- Supports one long edge of a plastic tote on a robot's lifting deck.
- Datum: deck's top face, robot's middle for x, wheel axis for y.
- Tote: foot 392 × 525 mm, centred. Three more supports further in have their tops at height 78.
- Deck: 5 mm aluminium; at this support its rim ends at y ±259.
- Two guide blocks stand against the outer side at x 198, y ±120, and steer the tote.
- When the deck rises, a fixed tine whose edge is at x 174 passes on the inner side.
- Load: 150 N down if the tote rests on its edges only, with 30 N sideways as it slides into place.
- Dry, dusty indoor use; must not scuff the totes.
- 400 a year, two on each robot.

The tote slides sideways as it settles, so the support should be slippery and softer than metal. I rout it from 12 mm black acetal plate, which needs no finish.

It stands from x 186 to 198. The foot's edge at x 196 then lies 10 mm on it, and the tine passes with 12 mm to spare. The height is 78 mm, level with the other supports.

The rim leaves 259 mm each way. A length of 456 mm ends 31 mm inside it. Each upper end is bevelled by 18 mm, and the corner where the bevel meets the top is rounded to 8 mm, so that a tote slides over it without catching.

Sideways, 30 N at 78 mm gives 2.3 N m over half the 12 mm foot, or about 390 N. Three M5 screws from below share it at 130 N each. Their threads are 18 mm deep, because acetal is weak in short threads.

The part in FreeCAD (millimetres):

```python
"""Outer fin."""

import FreeCAD as App
import Part
from FreeCAD import Vector

CORE = {3: 2.5, 4: 3.3, 5: 4.2, 6: 5, 8: 6.8}  # tap drills
FIN_T = 12
FIN_H = 78
OUTER_FIN_L = 456
HORN_R = 8
FIN_BEVEL = 18
OUTER_FIN_SCREWS = (-180, 0, 180)
FIN_THREAD, FIN_DRILL = 18, 22


def tapped(d, depth, drill, pos, direction):
    """A tapped hole from pos: the thread at its major diameter, then the rest of the drilled core."""
    thread = Part.makeCylinder(d / 2, depth, pos, direction)
    core = Part.makeCylinder(CORE[d] / 2, drill, pos, direction)
    return thread.fuse(core)


def fin(half, screws):
    """A fin lying flat, its foot along x, from half of its side view."""
    points = [Vector(x, y, 0) for x, y in half + [(-x, y) for x, y in half[::-1]]]
    view = Part.Face(Part.makePolygon(points + points[:1]))
    blade = view.extrude(Vector(0, 0, FIN_T))
    horns = [
        e for e in blade.Edges
        if e.BoundBox.ZLength > FIN_T - 0.1
        and abs(e.CenterOfMass.x) < half[0][0] - 1
        and abs(e.CenterOfMass.y - FIN_H) < 0.1
    ]
    blade = blade.makeFillet(HORN_R, horns)
    for x in screws:
        blade = blade.cut(tapped(5, FIN_THREAD, FIN_DRILL, Vector(x, 0, FIN_T / 2), Vector(0, 1, 0)))
    return blade.removeSplitter()


end = OUTER_FIN_L / 2

result = fin([(end, 0), (end, FIN_H - FIN_BEVEL), (end - FIN_BEVEL, FIN_H)], OUTER_FIN_SCREWS)
Part.show(result)
```
